On a reformer the user pulls on a webbing hand loop, which is clipped to a rope through a steel triangle ring. Your part joins loop and ring.

The ring's straight bar is 4 mm wire and takes 38 mm webbing. The loop is 38 mm webbing, 1.5 mm thick. Its two ends come together flat, face to face, and stop 8 mm short of the bar's centre.

The pull reaches 225 N, many times a minute, for hours a day, and the ring must be free to tilt. Hands brush past, so no hard or sharp edges. Sweat gets in. Two per machine, 600 a year.

The same 38 mm nylon webbing does the job: it fills the ring's bar, matches the loop and doesn't mind sweat. A metal clamp would be harder on the hands.

The tab is a single strip folded once round the bar. Its two legs run 60 mm back from the bar's centre, with the loop's ends sandwiched between them. The fold follows the 4 mm wire closely, on a centre-line radius of 2.7 mm, so the ring can tilt but not wander.

The loop's ends stop 8 mm short of the bar, so 52 mm of overlap is left for stitching, the first 37 mm of it through four flat layers. Bar tacks there load the thread in shear, and both legs share the 225 N.

The flat strip is about 148 mm long: two legs of 60 mm, a half turn and 10 mm more at each end. It is cut hot, which seals the ends against fraying but leaves them a hard rim. Left plain, both ends would lie bare on the outside of the loop, where hands brush past. So the extra 10 mm is turned under against the loop and sewn down, and hands meet only a round fold. Each leg steps out by one layer to make room for it. The hems bring the stack to six layers, 9 mm of webbing, which takes a heavy machine to sew. The strip must be threaded through the ring before sewing.

The part in CadQuery (millimetres):

```python
"""Loop tab."""

import cadquery as cq

WEB_W = 38
WEB_T = 1.5
EYE = 2.7
SEWN = 60
LAYER = 1.6  # from layer to layer where the webbing lies on itself
HEM, STEP = 10, 5  # each end is turned under; the leg steps out over it

outer = EYE + WEB_T / 2
inner = EYE - WEB_T / 2
hem_outer, hem_inner = outer + LAYER, inner + LAYER  # the leg's faces over the hem
hem_end = HEM - SEWN
fold_x, fold_y = (hem_outer + inner) / 2, (hem_outer - inner) / 2 - SEWN

result = (
    cq.Workplane("XY")
    .moveTo(-inner, hem_end)
    .lineTo(-inner, fold_y)
    .threePointArc((-fold_x, -SEWN), (-hem_outer, fold_y))
    .lineTo(-hem_outer, hem_end)
    .lineTo(-outer, hem_end + STEP)
    .lineTo(-outer, 0)
    .threePointArc((0, outer), (outer, 0))
    .lineTo(outer, hem_end + STEP)
    .lineTo(hem_outer, hem_end)
    .lineTo(hem_outer, fold_y)
    .threePointArc((fold_x, -SEWN), (inner, fold_y))
    .lineTo(inner, hem_end)
    .lineTo(outer, hem_end)
    .lineTo(outer, fold_y)
    .lineTo(hem_inner, fold_y)
    .lineTo(hem_inner, hem_end)
    .lineTo(inner, hem_end + STEP)
    .lineTo(inner, 0)
    .threePointArc((0, inner), (-inner, 0))
    .lineTo(-inner, hem_end + STEP)
    .lineTo(-hem_inner, hem_end)
    .lineTo(-hem_inner, fold_y)
    .lineTo(-outer, fold_y)
    .lineTo(-outer, hem_end)
    .close()
    .extrude(WEB_W / 2, both=True)
)
```
